A slewing robot needs a fixed stop on its pedestal for the day its limit switch fails. Measure from the slewing axis and the pedestal's top face.
- A steel dog, 38 mm wide, hangs from the turret with its sides parallel to its own radius. It covers 226 to 264 mm from the axis, from 18 mm above the pedestal upward. Once stopped, it slides up to 50 mm across the turret into a 2000 J shock absorber, while the turret turns on by about 11° and the dog's sides turn with it.
- The dog must be stopped 167° either way from the position opposite this part.
- Force at impact: 45 kN, square to the dog's side, from either direction.
- Room: between 224 and 275 mm from the axis, measured along the middle radius; switches stand inside that.
- The pedestal's top is a 31.75 mm steel plate.
- It may be taken off and must return to the same place.
- 120 a year.

Both ends are round, so that the blow never lands on an edge, however the dog leans. At 167° the dog leans 13° to this block's middle line, so the ends have a radius of 252.5 x sin 13° - 19 = 37.8 mm about the block's upright middle axis. The block is sawn from 44.45 x 69.85 mm flat bar, and its ends are milled in the setting that drills its holes. It is 76 mm long in the middle and 61 mm along its flat sides.

Block and dog touch along an upright line 52 mm high. Held in by the steel around it, S235 gives way there at some 700 MPa, three times its yield point, so 45 kN flattens a strip of the round 45,000 / (52 x 700) = 1.2 mm wide. That does no harm, and S235 is enough.

The force acts 44 mm above the plate and tries to tip the block. Four M10 screws right through it, 42 mm apart along the push, hold it down with about 16 kN on each of the far pair. Tightened to 45 kN each, they also hold about 4 x 45 x 0.15 = 27 kN of the push by friction. Two 10 mm dowels underneath take the other 18 kN, at 18,000 / (2 x 78.5) = 115 MPa, and bring the block back to its place.

Ends mitred 13° on the saw would be simpler, but would lie flat against the dog only at first touch. As the turret turns on, the dog would tilt against the flat end and bear with its outer edge alone, and the push would pass 18 mm beside the block's middle. It would twist the block with 45 kN x 18 mm = 810 N m. The dowels stand 22 mm apart, so this would add up to 37 kN to the 9 kN on the outer one: 46,000 / 78.5 = about 590 MPa, too much for a plain steel dowel. Against the round ends the push goes through the middle however the dog leans.

The dog still rubs on the round as it turns, which twists the block by up to 0.15 x 45 kN x 37.8 mm = 255 N m. The screws' friction holds that with 3 kN at each screw, 21 mm either side of the middle. It then has 24 kN left for the push, so the dowels take 21 kN, at about 134 MPa.

CAD program (OpenSCAD, mm):

```openscad
/*
Stop block. Its ends are round about its upright middle axis, so the dog's push goes through the middle however the dog leans.

z = 0 is the pedestal's top face, and the slewing axis stands at x = 0, y = -252.5.
*/

$fn = 96;
eps = 0.01;

function corners_of(dx, dy) = [for (i = [-1, 1], j = [-1, 1]) [i * dx / 2, j * dy / 2]];

CLEAR = 11;  // for M10
WAIST_STOPS = 167;
DOG_W = 38;
STOP_D = 44.45;
STOP_H = 69.85;
STOP_R = 252.5;
STOP_SCREWS = corners_of(42, 22);
STOP_DOWELS = [[0, -11], [0, 11]];
STOP_END_R = STOP_R * sin(180 - WAIST_STOPS) - DOG_W / 2;

// A through hole, up from z = 0.
module drilled(d, depth) {
    translate([0, 0, -eps])
        cylinder(d = d, h = depth + 2 * eps);
}

// A hole up from z = 0, with the drill's point beyond its depth.
module blind(d, depth) {
    rotate_extrude()
        polygon([[0, -eps], [d / 2, -eps], [d / 2, depth], [0, depth + 0.3 * d]]);
}

module stop() {
    difference() {
        linear_extrude(STOP_H)
            intersection() {
                circle(r = STOP_END_R, $fn = 288);
                square([2 * STOP_END_R + 2, STOP_D], center = true);
            }
        for (p = STOP_SCREWS)
            translate(p) drilled(CLEAR, STOP_H);
        for (p = STOP_DOWELS)
            translate(p) blind(10, 17);
    }
}

stop();
```
